Five thin leads pass through a robot's forearm joint, inside a hollow drive shaft that spins at up to 3100 rpm. They need a guard between them and that shaft.

Levels run forward along the joint's axis from the reducer's output face.

- Front: the forearm's neck has a 46.05 mm bore from 0 to +28. It ends at a shoulder with a 43.5 mm hole.
- Middle: the drive shaft's bore is 48 mm, from -261 to -2.
- Rear: a fixed plastic bush has a 46.2 mm bore from -271 back to -280, where it is closed by a step.
- Inside: a plastic tube of 30 mm outside diameter lies on the axis. The leads, up to 6 mm thick, lie round it and must move freely.

The guard turns with the neck, 170° each way. It carries no load but its own weight and the leads. It must not rust or shed burrs onto the leads. 300 a year.

There are 9 mm between the inner tube and the spinning bore, and the leads take 6 of them. The guard's wall and all clearances must share the other 3, so I want the thinnest wall that stays round and straight over 270 mm. Drawn stainless tube, 46 x 1, does that. A plastic tube would need a thicker wall to stay as stiff.

It leaves 1 mm to the shaft's bore and (44 - 30)/2 = 7 mm for the 6 mm leads.

Ordinary drawn tube of this size can be 0.2 mm over or under, and would then jam in the neck's 46.05 mm bore. So the order must hold the outside to 46 +0/-0.1 mm, out-of-roundness included. The only work left is to saw it to 307 mm and deburr it. The front end is bonded into the neck over 28 mm, against the shoulder. That shoulder's hole is 43.5 mm, a little smaller than the tube's 44 mm bore, so it covers the cut edge where the leads pass.

The rear end turns in the plastic bush with 0.1 to 0.15 mm of clearance all round. It stops 1 mm short of the step, so the two never push on each other.

The model, in CadQuery:

```python
"""J4 sleeve. Z runs forward along the joint's axis, and the reducer's output face lies at Z = 370."""

import cadquery as cq

J4_SLEEVE_D = 46
J4_SLEEVE_WALL = 1
J4_SLEEVE_SPAN = (91, 398)

result = (
    cq.Workplane("XY", origin=(0, 0, J4_SLEEVE_SPAN[0]))
    .circle(J4_SLEEVE_D / 2)
    .circle(J4_SLEEVE_D / 2 - J4_SLEEVE_WALL)
    .extrude(J4_SLEEVE_SPAN[1] - J4_SLEEVE_SPAN[0])
)
```
